- Job: closes the battery bay under a toy car, keeps splashes out and holds five AA cells up.
- Datum: centre of the bay's mouth; x across the car, y along it, z up into the bay.
- Bay opening: 76 x 56.6 mm, in a box whose rim is 80 x 61 mm outside.
- Threads in the box: M3 inserts at (0, ±35.8), in bosses 8 mm across that end at z 0.
- Foam gasket, 3 mm thick, lies round the opening. It should be squeezed by about a third.
- Cells lie along y, their lowest line at z 1.85.
- Load: the foam pushes the door's ends away, 40 mm from the line between the inserts. The cells, 115 g together, add jolts.
- A child must not open it without a tool, and loose screws are not allowed.
- 50,000 a year.

The seal decides this part: two fixings on the short axis must press a gasket that reaches 40 mm to either side.

The plate is 2.4 mm ABS, moulded, with an ear for each screw. A boss on each ear stands 2.05 mm high and meets the box round the insert, so the 3 mm foam there is squeezed to 2.05 mm, by 32%, however hard the screw is turned. At the far edges the plate gives a little.

Four ribs run along x, the way the foam would bend the plate. They end at z 1.6, just under the cells, and so also keep them from dropping. An upstand just inside the foam keeps it from being pushed into the bay.

The M3 screws are waisted. Each passes a 3.2 mm hole and is kept by a push-on washer, which has its own 5.8 mm room inside the boss.

The part in CadQuery (millimetres):

```python
"""Battery door, at its height in the car: the brief's z 0 is BAY_MOUTH here. Each screw stays in it, kept by a washer on its waist"""

import cadquery as cq

DRAFT = 1.0
BAY_MOUTH = 82
BOX_X = 41
BOX_Y = 31.5
CONTACT_Y = 28
DOOR_SCREWS = [(0, -35.8), (0, 35.8)]

BAY_X, BAY_Y = 38, CONTACT_Y + 0.3
DOOR_T = 2.4
DOOR_TOP = BAY_MOUTH - 2.05  # the screws' bosses stop the door here


def level(z):
    return cq.Workplane("XY", origin=(0, 0, z))


def bay_block(inset, r):
    """A block with the bay's outline, moved inward by inset, on top of the door."""
    return (
        level(DOOR_TOP)
        .rect(2 * (BAY_X - inset), 2 * (BAY_Y - inset))
        .extrude(BAY_MOUTH + 0.2 - DOOR_TOP)
        .edges("|Z")
        .fillet(r)
    )


plate = level(DOOR_TOP - DOOR_T).rect(2 * BOX_X, 2 * BOX_Y).extrude(DOOR_T).edges("|Z").fillet(3)
ears = level(DOOR_TOP - DOOR_T).pushPoints(DOOR_SCREWS).circle(11 / 2).extrude(DOOR_T, taper=DRAFT)
bosses = level(DOOR_TOP).pushPoints(DOOR_SCREWS).circle(8 / 2).extrude(BAY_MOUTH - DOOR_TOP, taper=DRAFT)
rim = bay_block(0.25, 0.75).cut(bay_block(1.7, 0.3))
ribs = (
    level(DOOR_TOP)
    .pushPoints([(0, y) for y in (-18, -6, 6, 18)])
    .rect(2 * 37, 2 * 0.7)
    .extrude(BAY_MOUTH + 1.6 - DOOR_TOP, taper=DRAFT)
)

door = plate.union(ears).union(bosses).union(rim).union(ribs)
door = (
    door.copyWorkplane(level(BAY_MOUTH))
    .pushPoints(DOOR_SCREWS)
    .circle(5.8 / 2)
    .cutBlind(DOOR_TOP - BAY_MOUTH, taper=DRAFT)
)
door = door.copyWorkplane(level(DOOR_TOP)).pushPoints(DOOR_SCREWS).circle(3.2 / 2).cutBlind(-DOOR_T)

result = door
```
